A darkroom cabinet's door hangs on three surface hinges, screwed to the outside of a 1.5 mm steel side wall. This part sits inside the wall, takes the hinge screws and spreads their load.

- M4 x 10 countersunk screws pass through a 4 mm hinge leaf and the wall. They lie 8.25 mm behind the wall's front face, at heights 57.5, 82.5, 225.5, 250.5, 393.5 and 418.5 mm above the bench.
- Each leaf is 40 mm high.
- Worst load: 70 N at the door handle, 364 mm from the hinge axis, with the door against its stop.
- Room: heights 35 to 441 mm, between the lips of floor and ceiling. The wall is flat from 3 mm behind the front face, and an earth stud stands 45 mm behind it. Nuts of the front panel come within 5.5 mm of the wall's inner face.
- Dry, 15 to 40 °C. 300 a year.

The door at its stop puts 70 N x 364 mm = 25.5 N m into the wall. Through three 40 mm leaves alone, 1.5 mm sheet would see 25,500/(120 x 1.5²/6) = 567 MPa and bend. A continuous bar carries the load along the wall between the hinges.

It is S235 flat bar, 20 x 4 mm, sawn to 404 mm, drilled and tapped, then welded in. The length fills the 406 mm between the lips with 1 mm to spare at each end.

In the bar, with two 4 mm holes taken out of each leaf's height, the same moment gives 25,500/(96 x 4²/6) = 100 MPa, well under 235. Four millimetres also holds 5.7 turns of M4 thread, and leaves 1.5 mm to the front panel's nuts.

The holes lie 4.75 mm off the bar's middle, toward the front. The front edge then stops where the wall's bend begins, and the bar lies flat.

The model, in build123d:

```python
"""Hinge strip.

The origin is the middle of the face on the wall, 238 mm above the bench and 13 mm behind the wall's front face.
x points to the front, y down and z into the cabinet.
"""

from build123d import *

WIDTH = 400
DEPTH = 380
SHEET = 1.5
THICK = 2
SIDE_X = WIDTH / 2
FACE_Y, DOOR_GAP = DEPTH + THICK, 4.5
HINGE_Z = (70, 238, 406)
HINGE_SCREWS = 25
LEAF_T = 4
STRIP = (20, 404, 4)
HINGE_X, HINGE_Y = SIDE_X + LEAF_T, FACE_Y + DOOR_GAP / 2
UP = (0, 0, 1)
RIGHT = (1, 0, 0)
LEFT = (-1, 0, 0)
FRONT = (0, 1, 0)
ON = (Align.CENTER, Align.CENTER, Align.MIN)
BOTH = (1, -1)
CUT = Mode.SUBTRACT


def at(x, y, z, normal=UP, along=None):
    """A place whose z axis is normal and whose x axis is along."""
    return Plane((x, y, z), x_dir=along or (FRONT if normal[0] else RIGHT), z_dir=normal).location


HINGE_STRIP = at(SIDE_X - SHEET, DEPTH - 2 * SHEET - STRIP[0] / 2, HINGE_Z[1], LEFT)
JAMB_SEATS, LEAF_SEATS = ([at(HINGE_X, HINGE_Y + way * HINGE_SCREWS / 2, z + s * HINGE_SCREWS / 2, RIGHT) for z in HINGE_Z for s in BOTH]
                          for way in (-1, 1))


def holes(home, places, d, reach=6):
    """Round holes through the piece that stands at home."""
    with Locations(*[home.inverse() * place for place in places]):
        Cylinder(d / 2, 2 * reach, mode=CUT)


# Takes the hinges' screws, and spreads the load of the door's stop along the wall
with BuildPart() as strip:
    Box(*STRIP, align=ON)
    holes(HINGE_STRIP, JAMB_SEATS, 4, 12)  # M4

result = strip.part
```
